Needed: 20 a year of the piece that closes a driven front wheel hub, carries its three planet gears and holds the wheel. Take the hub's outer face as datum. The hub is 212 mm across, with a 181 mm bore and six M8 threads on a 196 mm circle. Inside, the planets' outer faces lie 3 mm below the datum, and their pins, 22 mm at the root, stand on a 90 mm circle. Outside, the wheel disc wants a 110 mm pilot and six M16 studs on 152.4 mm, on a face 16 mm above the datum. The tyre slips at 2.4 kNm. The wheel carries 6.4 kN standing, and more over bumps. Grease inside, mud outside.

Drive torque enters at the planet pins and leaves at the wheel studs, so one solid piece carries both. The M8 screws to the hub then see wheel loads but no drive torque.

Each pin is pushed with 2,400 / (3 × 0.045) = 17.8 kN, about 21 mm from the middle of its seat. The pressure at the mouth of the hole reaches roughly 500 MPa. In cast iron the edge of the hole could break out, so the cover is turned from 42CrMo4 bar and drilled.

The pin holes are blind, 22 mm across and 16 mm deep, which keeps the grease in. Their drill points run 3.8 mm past the wheel face, behind the 110 mm pilot. Little metal is left there: the holes reach 1 mm outside the pilot, and the wall at its foot is only 1.9 mm. The pins push sideways and the wheel's load runs outward from the studs, so this wall has only to hold the grease. But the holes must go no deeper, and the pilot's foot must not be undercut.

A spigot of 180.9 mm centres the cover in the hub and stops 0.2 mm short of the planets. The stud holes are tapped right through, for the longest thread. Each stud goes in 16 mm, where a collar stops it 3 mm short of the planets. Thread locker seals the studs, and flange sealant the joint with the hub. The M8 heads are sunk 9 mm, so that they clear the wheel disc.

The part in OpenSCAD (millimetres):

```openscad
// Hub cover. Z points outward along the wheel's axis; the hub's outer face lies at z = 206.

$fn = 96;
eps = 0.01;

END_PLAY = 0.2;
LEAD = 0.8;
CLEAR_8 = 9;  // ISO 273

// [module, count]
FRONT_SUN = [2.5, 15];
FRONT_PLANET = [2.5, 21];

function centres(a, b) = a[0] * (a[1] + b[1]) / 2;

// [diameter, count, start]
HUB_SCREWS = [196, 6, 30];
FRONT_WHEEL_BOLTS = [152.4, 6, 0];
PLANET_HOLES = [2 * centres(FRONT_SUN, FRONT_PLANET), 3, 0];

// Inner face, then the steps as [diameter, end]
HUB_COVER = 203 + END_PLAY;
SPIGOT = [180.9, 206];
FLANGE = [214, 222];
BOSS = [110, 244];

// The turned body, with a lead-in on every edge that stands out.
module turn() {
    rotate_extrude($fn = 360)
        polygon([
            [0, HUB_COVER],
            [SPIGOT[0] / 2 - LEAD, HUB_COVER],
            [SPIGOT[0] / 2, HUB_COVER + LEAD],
            [SPIGOT[0] / 2, SPIGOT[1]],
            [FLANGE[0] / 2 - LEAD, SPIGOT[1]],
            [FLANGE[0] / 2, SPIGOT[1] + LEAD],
            [FLANGE[0] / 2, FLANGE[1] - LEAD],
            [FLANGE[0] / 2 - LEAD, FLANGE[1]],
            [BOSS[0] / 2, FLANGE[1]],
            [BOSS[0] / 2, BOSS[1] - LEAD],
            [BOSS[0] / 2 - LEAD, BOSS[1]],
            [0, BOSS[1]]
        ]);
}

module spots(pattern, z) {
    for (k = [0 : pattern[1] - 1])
        rotate([0, 0, pattern[2] + k * 360 / pattern[1]])
            translate([pattern[0] / 2, 0, z])
                children();
}

module drill(d, depth) {
    translate([0, 0, -depth])
        cylinder(d = d, h = depth + eps);
}

// A drilled hole with its point.
module blind(d, depth) {
    rotate_extrude()
        polygon([
            [0, eps],
            [0, -depth - d / 2 / tan(59)],
            [d / 2, -depth],
            [d / 2, eps]
        ]);
}

difference() {
    turn();
    spots(FRONT_WHEEL_BOLTS, FLANGE[1]) drill(16, 19);
    spots(HUB_SCREWS, FLANGE[1]) {
        drill(CLEAR_8, 16 + eps);
        drill(14, 9);
    }
    spots(PLANET_HOLES, HUB_COVER) mirror([0, 0, 1]) blind(22, 16);
}
```
